The wheel of this worm reducer turns the output shaft at 175 rpm with 50 N m, or 75 N m in a jam, in either direction and in oil near 100 °C. Take the wheel's middle plane and axis as datum.

The worm is hardened steel. It lies 63.5 from the wheel's axis, square to it, with three right-handed starts, axial module 3.2, 20 degrees, and diameters of 28 at pitch, 33.6 at the tips and 21 at the root. The ratio is 10:1, and the mesh may have 0.1 to 0.3 mm of play.

On the shaft, a 32.03 seat runs from -8 to +20, where a 37 mm collar stops the hub; a 31.96 pilot leads up to it. A spacer stands against the hub at -20. A key 10 wide and 32 long reaches 19 from the axis.

The wheel must pass through a 108 mm opening. Our hobber cuts only spur and helical gears. 2,000 are needed yearly.

Against a hard worm I want a softer metal that slides well: phosphor bronze, cast against a chill, then turned and broached.

Helical teeth from the hobber would meet the worm at a point. These 30 teeth wrap round it and bear along a line, so their gaps are milled and polished. They have 0.25 of backlash, and the flanks ease off by 0.05 toward the faces to let oil in. Each root is rounded, which suits a ball cutter.

The wheel is 106.5 across, which leaves 0.75 all round in the opening, and 20 wide. At 75 N m the tooth force is 75 / 0.048 = 1.56 kN, about 68 MPa if one tooth takes it all.

Some 9 mm of rim stays under the roots at mid-width. A 12 mm web saves bronze between rim and hub. The hub is 40 long, to reach from collar to spacer, with a 32 bore for a 0.03 press; its keyway leaves 0.3 over the key.

The part in CadQuery (millimetres):

```python
"""Worm wheel."""

from math import acos, atan, atan2, cos, degrees, hypot, pi, radians, sin, sqrt, tan
import cadquery as cq

STARTS, TEETH, AXIAL_MODULE, PRESSURE_ANGLE, BACKLASH = 3, 30, 3.2, 20, 0.25
CENTRES = 63.5  # more than the two pitch radii: the wheel's teeth are shifted outward, so they have no undercut
WORM_PITCH_D = 28
ADDENDUM = 2.8
WORM_D = WORM_PITCH_D + 2 * ADDENDUM
AXIAL_PITCH, WHEEL_PITCH_D = pi * AXIAL_MODULE, TEETH * AXIAL_MODULE
LEAD = STARTS * AXIAL_PITCH
LEAD_ANGLE = atan(LEAD / (pi * WORM_PITCH_D))
FLANK = atan(tan(radians(PRESSURE_ANGLE)) / cos(LEAD_ANGLE))
THROAT_R = WORM_PITCH_D / 2 - ADDENDUM
CROWN = 0.05  # the wheel's flanks ease off toward its faces, to let the oil in
FOOT_R, ROOT_DEPTH = WORM_D / 2 + 0.2, 0.9  # they run on past the worm's tip before the root rounds off
DRAFT = 2
WHEEL_D, WHEEL_W, WHEEL_EDGE, RIM_BORE, WEB_T, HUB_D, HUB_W, HUB_BORE = 106.5, 20, 2, 73, 12, 56, 40, 32
KEY_W = 10
HUB_KEY_TO = 19.3


def polar(r, angle):
    return r * cos(radians(angle)), r * sin(radians(angle))


def flank(r, z, way):
    """The point, at radius r and height z, up to which a hob like the worm, but deeper, sweeps the wheel as the two roll together."""
    def reach(roll):
        out = CENTRES - r * cos(roll)
        thread = (AXIAL_PITCH / 2 + BACKLASH) / 2 - (hypot(out, z) - WORM_PITCH_D / 2) * tan(FLANK) + CROWN * (2 * z / WHEEL_W) ** 2
        return roll + (thread + way * LEAD * atan2(z, out) / (2 * pi) - r * sin(roll)) / (WHEEL_PITCH_D / 2)
    most = acos((CENTRES - sqrt((FOOT_R + ROOT_DEPTH) ** 2 - z ** 2)) / r)
    return cq.Vector(*polar(r, way * degrees(max(reach(most * k / 200) for k in range(-200, 201)))), z)


def tooth_gap():
    """One gap, which wraps round the worm and bears on it along a line. The hobber can't feed radially, so it is milled"""
    sections, steps = [], [0, 0.1, 0.25, 0.45, 0.7, 1]
    for k in range(-3, 4):
        z, top = k * (WHEEL_W + 2) / 6, WHEEL_D / 2 + 0.3
        foot = CENTRES - sqrt(FOOT_R ** 2 - z ** 2)
        left, right = (cq.Edge.makeSpline([flank(foot + (top - foot) * t, z, way) for t in steps], parameters=steps) for way in (1, -1))
        root = (left.startPoint() + right.startPoint()) * 0.5
        root -= cq.Vector(root.x, root.y, 0).normalized() * ROOT_DEPTH
        sections.append(cq.Wire.assembleEdges([
            left,
            cq.Edge.makeThreePointArc(left.startPoint(), root, right.startPoint()),
            right,
            cq.Edge.makeLine(left.endPoint(), right.endPoint()),
        ]))
    return cq.Solid.makeLoft(sections)


def wheel_body():
    """Hub, web and rim, with the bore."""
    rim, hub = WHEEL_W / 2, HUB_W / 2
    taper = 2 * tan(radians(DRAFT))
    # the upper half of the section, as (diameter, z)
    side = [(HUB_BORE, hub - 1), (HUB_BORE + 2, hub),
            (HUB_D - (hub - WEB_T / 2) * taper, hub), (HUB_D, WEB_T / 2), (RIM_BORE, WEB_T / 2),
            (RIM_BORE + (rim - WEB_T / 2) * taper, rim),
            (WHEEL_D - 2 * WHEEL_EDGE, rim), (WHEEL_D, rim - WHEEL_EDGE)]
    points = [(d / 2, z) for d, z in side] + [(d / 2, -z) for d, z in reversed(side)]
    reach, high = RIM_BORE / 2 + 1, WEB_T / 2 + 0.5
    return (
        cq.Workplane("XZ")
        .polyline(points).close()
        .revolve(360, (0, 0, 0), (0, 1, 0))
        # the corners where the web meets the hub and the rim
        .edges(cq.selectors.BoxSelector((-reach, -reach, -high), (reach, reach, high), boundingbox=True))
        .fillet(3)
    )


throat = cq.Workplane("XZ").moveTo(CENTRES, 0).circle(THROAT_R).revolve(360, (0, 0, 0), (0, 1, 0))
keyway = cq.Workplane("XY").box(HUB_KEY_TO, KEY_W, HUB_W, centered=(False, True, True))
wheel = wheel_body().cut(throat).cut(keyway)

gap = tooth_gap()
gaps = [gap.rotate(cq.Vector(0, 0, 0), cq.Vector(0, 0, 1), (k + 0.5) * 360 / TEETH) for k in range(TEETH)]

result = cq.Workplane(obj=wheel.val().cut(*gaps).clean())
```
